A robot's gripper lifts bent trays with two suction cups, 252 mm apart. This part hangs under the gripper's hub, carries the near cup and holds the bracket of the far one. Datum: the hub's axis and flat underside; x along the gripper, in mm.

- Hub: 164 across, with M6 threads 12 deep at (−62, −11), (−26, 11) and (20, −11).
- Near cup: a stem with a G1/4 thread, 9 long, from below at (62, 0). Its vacuum comes from a port in the hub straight above, sealed by an O-ring of 14 bore in the hub's face.
- Far cup: at x = −190, on a bracket 40 wide whose joint face stands at x = −160. Two M5 screws enter there, 10 deep, at y = ±12.5, 11 below the hub.
- Each cup pulls with 170 N at most.
- Handled when trays change. 300 a year.

A plain length of flat bar does all of this. It is 240 × 40 × 22 mm, sawn from 6061-T6, drilled in a jig and tumbled. Only the holes need care.

Strength is no issue. The far cup acts 128 mm beyond the last hub screw: 170 × 128 / (33.4 × 22²/6) = 8 MPa, with the screw's hole taken off the width. The thickness serves the threads instead. It leaves 8.5 mm of metal above and below the M5 holes in the end, and takes 11 mm of G1/4 thread over the near cup.

That cup's hole is drilled on through the bar at 11.8 mm and meets the hub's port directly, inside the 14 mm O-ring, so the near cup needs no hose. The three M6 clearance holes are staggered across the width, which keeps the bar from rocking on the hub.

The model, in CadQuery:

```python
"""Gripper bar. z = 0 lies on the hub's axis, 60 above its flat underside; z points up."""

import math
import cadquery as cq

G18 = (9.73, 0.907)
G14 = (13.16, 1.337)
PITCH = {3: 0.5, 4: 0.7, 5: 0.8, 6: 1, 8: 1.25, 10: 1.5, 16: 2}
TAP_DRILL = {3: 2.5, 4: 3.3, 5: 4.2, 6: 5, 8: 6.8, 10: 8.5, 16: 14, G18[0]: 8.8, G14[0]: 11.8}
CLEAR = {3: 3.4, 4: 4.5, 5: 5.5, 6: 6.6, 8: 9, 10: 11, 16: 18}
POINT = math.tan(math.radians(20))  # a 140 degree drill's point, for each mm of radius


def tapped(m, depth):
    """A tapped hole with its drill's point, from the origin along +x."""
    r = TAP_DRILL[m] / 2
    drilled = depth + 3 * PITCH[m]
    return (
        cq.Workplane("XY")
        .polyline([(0, 0), (0, m / 2), (depth, m / 2), (depth, r), (drilled, r), (drilled + r * POINT, 0)])
        .close()
        .revolve(360, (0, 0, 0), (1, 0, 0))
    )


HUB_Z = -60
BAR_X, BAR_W, BAR_T, BAR_SCREWS = (-160, 80), 40, 22, [(-62, -11), (-26, 11), (20, -11)]
HOLDER_SCREWS = [(-12.5, HUB_Z - BAR_T / 2), (12.5, HUB_Z - BAR_T / 2)]
STEM_X = (-190, 62)
BAR_Z = HUB_Z - BAR_T

bar = (
    cq.Workplane("XY", origin=(0, 0, BAR_Z))
    .moveTo(sum(BAR_X) / 2, 0)
    .rect(BAR_X[1] - BAR_X[0], BAR_W)
    .extrude(BAR_T)
    # hub
    .pushPoints(BAR_SCREWS)
    .circle(CLEAR[6] / 2)
    .cutBlind(BAR_T)
    # stem
    .moveTo(STEM_X[1], 0)
    .circle(TAP_DRILL[G14[0]] / 2)
    .cutBlind(BAR_T)
    .moveTo(STEM_X[1], 0)
    .circle(G14[0] / 2)
    .cutBlind(11)
)

# holder
for y, z in HOLDER_SCREWS:
    bar = bar.cut(tapped(5, 12).translate((BAR_X[0], y, z)))

result = bar
```
